- Holds and cools a motor's speed controller on the side of a drone's arm, under the propeller's downwash.
- Arm: a round tube, 28 mm outside, which may not be drilled here.
- Board: 54 x 26 mm. Its transistors face away from the tube and press on a 1 mm thermal pad. Two M2 threaded spacers stand on the same side, 30 mm apart on the board's middle line.
- Two capacitors, 10 mm across, lie at one end; leads leave at the other.
- The board has to be sealed in resin after it is fitted.
- Current: 16 A in hover, 50 A for 5 s.
- Dust, damp and vibration.
- 960 a year.

One section does nearly everything here, so I extrude it in 6063 and saw it to 58 mm. It has a saddle of 14 mm radius that sits on the tube, a 3 mm roof, and a channel 28 mm high for the 26 mm board. Laid on its back, the channel is a trough for the resin, with a lip 9.5 mm high on its lower side. Its ends are open, and the five holes for the cable ties break into it 5.1 mm above the wall, so the holes are taped before pouring, and the ends too, round the capacitors and leads. The resin may stand no more than 7.5 mm deep, or it blocks the ties' way through the holes.

The transistors press on a 1.5 mm wall. Behind it stand fins 4 mm deep, milled as seven upright slots of 4.8 mm at 7.5 mm pitch. The two M2 screws sit in slots 15 mm either side of the middle, where their 3.8 mm heads fit, and draw the board onto its pad. The slots are open below, but the roof closes their tops, so the cooling has to be tested.

As the tube can't be drilled, cable ties hold the housing. They lie in grooves 1.5 mm deep across the roof and go down through holes at the grooves' ends, so they can't slide along.

The model, in CadQuery:

```python
"""Controller housing."""

import math
import cadquery as cq

M2_CLEAR = 2.4
LEAD_IN = 0.5
TUBE_D = 28
ESC_L = 58
ESC_Y, ESC_TOP, ESC_BOTTOM = (2, -32), 18.5, -14
ESC_ROOF, ESC_FLOOR, ESC_WALL_Y, ESC_FIN_Y = 15.5, -12.5, -26.5, -28
ESC_HORN_Y, ESC_FOOT_Y = -11, -17
GROOVES, GROOVE_PITCH, GROOVE_W, GROOVE_DEEP, GROOVE_END = 5, 10, 4.8, 1.5, -19
FIN_SLOTS, FIN_PITCH, FIN_SLOT_W, FIN_SLOT_TOP = 7, 7.5, 4.8, 13
ESC_SCREW_X = 2 * FIN_PITCH


def housing_body():
    """The extrusion, as (y, z): a saddle on the tube, and a channel in which the board is potted."""
    inner, outer = ESC_Y
    end = cq.Workplane("YZ", origin=(-ESC_L / 2, 0, 0))
    tube = end.circle(TUBE_D / 2).extrude(ESC_L)
    return (
        end.polyline([(inner, ESC_TOP), (outer, ESC_TOP), (outer, ESC_BOTTOM), (ESC_FOOT_Y, ESC_BOTTOM), (ESC_FOOT_Y, ESC_FLOOR), (ESC_WALL_Y, ESC_FLOOR),
                      (ESC_WALL_Y, ESC_ROOF), (ESC_HORN_Y, ESC_ROOF), (ESC_HORN_Y, 0), (inner, 0)])
        .close()
        .extrude(ESC_L)
        .cut(tube)
        .edges("|X")
        .filter(lambda e: min(abs(e.Center().z - ESC_TOP), abs(e.Center().z - ESC_BOTTOM),
                              abs(math.hypot(e.Center().y, e.Center().z) - TUBE_D / 2)) < 0.01)
        .fillet(LEAD_IN)
    )


GROOVE_X = [GROOVE_PITCH * (k - (GROOVES - 1) / 2) for k in range(GROOVES)]
FIN_SLOT_X = [FIN_PITCH * (k - (FIN_SLOTS - 1) / 2) for k in range(FIN_SLOTS)]
ESC_MID = (ESC_ROOF + ESC_FLOOR) / 2
ESC_SCREWS = [(ESC_SCREW_X, ESC_MID), (-ESC_SCREW_X, ESC_MID)]

# grooves across the top, each ending in a hole; the ties lie in three of them
top = cq.Workplane("XY", origin=(0, 0, ESC_TOP))
grooves = (
    top.pushPoints([(x, 0) for x in GROOVE_X])
    .slot2D(-2 * GROOVE_END + GROOVE_W, GROOVE_W, 90)
    .extrude(-GROOVE_DEEP)
)
tie_holes = (
    top.pushPoints([(x, GROOVE_END) for x in GROOVE_X])
    .circle(GROOVE_W / 2)
    .extrude(ESC_ROOF - ESC_TOP)
)

# fins in the propeller's downwash
fin_root = cq.Workplane("XZ", origin=(0, ESC_FIN_Y, 0))
fin_slots = (
    fin_root.pushPoints([(x, ESC_BOTTOM) for x in FIN_SLOT_X])
    .slot2D(2 * (FIN_SLOT_TOP - ESC_BOTTOM) + FIN_SLOT_W, FIN_SLOT_W, 90)
    .extrude(ESC_FIN_Y - ESC_Y[1])
)
screw_holes = fin_root.pushPoints(ESC_SCREWS).circle(M2_CLEAR / 2).extrude(ESC_FIN_Y - ESC_WALL_Y)

result = housing_body().cut(grooves).cut(tie_holes).cut(fin_slots).cut(screw_holes)
```
